Please design the lower lid of a small sealed actuator, 5,000 a year. It closes the case against water to IP67 and takes heat from the circuit board.

Datum: middle of the base, x toward the cable end, z up. The case above is 40 x 20 mm, with its joint face at z = 7. Its recess is an oval of 8.75 mm radius about x = ±9.9, 1.5 mm deep, with a rebate for a 0.6 mm O-ring round it. Four M2 screws at (±17.7, ±7.9) enter from below; heads 3.7 x 1.8 mm must not stand proud, and each has a 2 x 0.4 mm O-ring.

A motor 16 mm across at x = -9.45 hangs down to z = 1.1. The board's underside is at z = 8.5; its hot spot, at x = 3.3, gets a soft pad 5.2 mm square and 1 mm thick, to be squeezed 0.2 mm. A rubber grommet for a 7 x 3 mm slot, 3.2 mm long in the neck, sits at z = 3.5 in the +x wall.

The lid has to seal, locate and conduct heat, which suits milled 6061-T6, anodised.

A lip 1.3 mm high and 8.7 mm in radius enters the case's recess with 0.05 mm of play a side, and the O-ring lies round its foot. Inside it the tub has an 8.15 mm radius to clear the motor, so the lip's wall is 0.55 mm. The floor is 0.8 mm thick, 0.3 mm below the motor.

At the cable end the tub stops flat at x = 16.8. That gives the grommet a plane inner face and its 3.2 mm of wall.

A pedestal 5.2 mm square rises from the floor to z = 7.7. It leaves 0.8 mm under the board, which squeezes the pad by the 0.2 mm asked for.

The corners are cut back 1.8 mm, so the screw heads end level with the base. A 2.9 mm seat, 0.33 mm deep, takes each small O-ring, and the head bears on the ledge round it.

The model, in FreeCAD:

```python
"""Bottom cover. Origin in the middle of the base."""

import FreeCAD as App
import Part
from FreeCAD import Vector

CASE_L, CASE_W, CASE_R = 40, 20, 1
BOTTOM_H = 7
CASE_CHAMFER = 0.5
LEAD_IN = 0.3
SCREW_X = 35.4
SCREW_Y = 15.8
SCREW_HOLE = 2.2
HEAD_H = 1.8
RECESS, RECESS_R = 4.5, 2.2
SCREW_RING_SEAT_D = 2.9
SCREW_RING_SEAT_H = 0.33
REGISTER_R = 8.75
BOTTOM_LIP_R, BOTTOM_LIP_H, BOTTOM_OVAL_X = REGISTER_R - 0.05, 1.3, 9.9
REGISTER_DEPTH = BOTTOM_LIP_H + 0.2
FLOOR_T, TUB_R, TUB_END, TUB_CORNER = 0.8, 8.15, 16.8, 2.2
BOARD_Z = BOTTOM_H + REGISTER_DEPTH
PAD_X, PAD_SIZE, PAD_R, PAD_T, PAD_SQUEEZE = 3.3, (5.2, 5.2), 1, 1, 0.2
PEDESTAL_TOP = BOARD_Z - PAD_T + PAD_SQUEEZE
LEAD_Z = 3.5
GROMMET_SLOT = (7, 3)
CORNERS = [(i * SCREW_X / 2, j * SCREW_Y / 2) for i in (-1, 1) for j in (-1, 1)]


def edges_at(part, z):
    return [e for e in part.Edges if abs(e.BoundBox.ZMin - z) < 1e-4 and abs(e.BoundBox.ZMax - z) < 1e-4]


def rounded_box(length, width, height, radius, x=0, y=0, z=0):
    """A box with rounded upright edges, (x, y, z) in the middle of its base."""
    box = Part.makeBox(length, width, height, Vector(x - length / 2, y - width / 2, z))
    return box.makeFillet(radius, [e for e in box.Edges if e.BoundBox.ZLength > height / 2])


def oval(radius, start, end, height):
    """Two half circles about x = start and x = end, joined and extruded."""
    a, b = Vector(start, -radius, 0), Vector(end, -radius, 0)
    c, d = Vector(end, radius, 0), Vector(start, radius, 0)
    wire = Part.Wire([
        Part.LineSegment(a, b).toShape(),
        Part.Arc(b, Vector(end + radius, 0, 0), c).toShape(),
        Part.LineSegment(c, d).toShape(),
        Part.Arc(d, Vector(start - radius, 0, 0), a).toShape(),
    ])
    return Part.Face(wire).extrude(Vector(0, 0, height))


def lower_oval(radius, z, height):
    """The outline of the lower joint, extruded from z."""
    return oval(radius, -BOTTOM_OVAL_X, BOTTOM_OVAL_X, height).translated(Vector(0, 0, z))


def make_tub():
    height = BOTTOM_H + BOTTOM_LIP_H
    tub = lower_oval(TUB_R, FLOOR_T, height)
    tub = tub.cut(Part.makeBox(CASE_L, CASE_W, 2 * height, Vector(TUB_END, -CASE_W / 2, 0)))
    corners = [e for e in tub.Edges
               if abs(e.CenterOfMass.x - TUB_END) < 1e-4 and e.BoundBox.ZLength > height / 2]
    return tub.makeFillet(TUB_CORNER, corners)


# case with the four recesses for the screw heads
cover = rounded_box(CASE_L, CASE_W, BOTTOM_H, CASE_R)
for i in (-1, 1):
    for j in (-1, 1):
        cover = cover.cut(rounded_box(2 * RECESS, 2 * RECESS, HEAD_H, RECESS_R, i * CASE_L / 2, j * CASE_W / 2))
cover = cover.removeSplitter()
cover = cover.makeChamfer(CASE_CHAMFER, edges_at(cover, 0))
for x, y in CORNERS:
    cover = cover.cut(Part.makeCylinder(SCREW_HOLE / 2, BOTTOM_H - HEAD_H, Vector(x, y, HEAD_H)))
    cover = cover.cut(Part.makeCylinder(SCREW_RING_SEAT_D / 2, SCREW_RING_SEAT_H, Vector(x, y, HEAD_H)))

# lip, tub, pedestal for the thermal pad and slot for the grommet
lip = lower_oval(BOTTOM_LIP_R, BOTTOM_H, BOTTOM_LIP_H)
lip = lip.makeChamfer(LEAD_IN, edges_at(lip, BOTTOM_H + BOTTOM_LIP_H))
cover = cover.fuse(lip).removeSplitter()
cover = cover.cut(make_tub())
cover = cover.fuse(rounded_box(*PAD_SIZE, PEDESTAL_TOP - FLOOR_T, PAD_R, PAD_X, 0, FLOOR_T))

slot_l, slot_w = GROMMET_SLOT
slot_start = TUB_END - LEAD_IN
slot = oval(slot_w / 2, -(slot_l - slot_w) / 2, (slot_l - slot_w) / 2, CASE_L / 2 - slot_start)
# length along y, depth along x
slot.Placement = App.Placement(Vector(slot_start, 0, LEAD_Z), App.Rotation(Vector(1, 1, 1), 120))
cover = cover.cut(slot)

result = cover.removeSplitter()
Part.show(result)
```
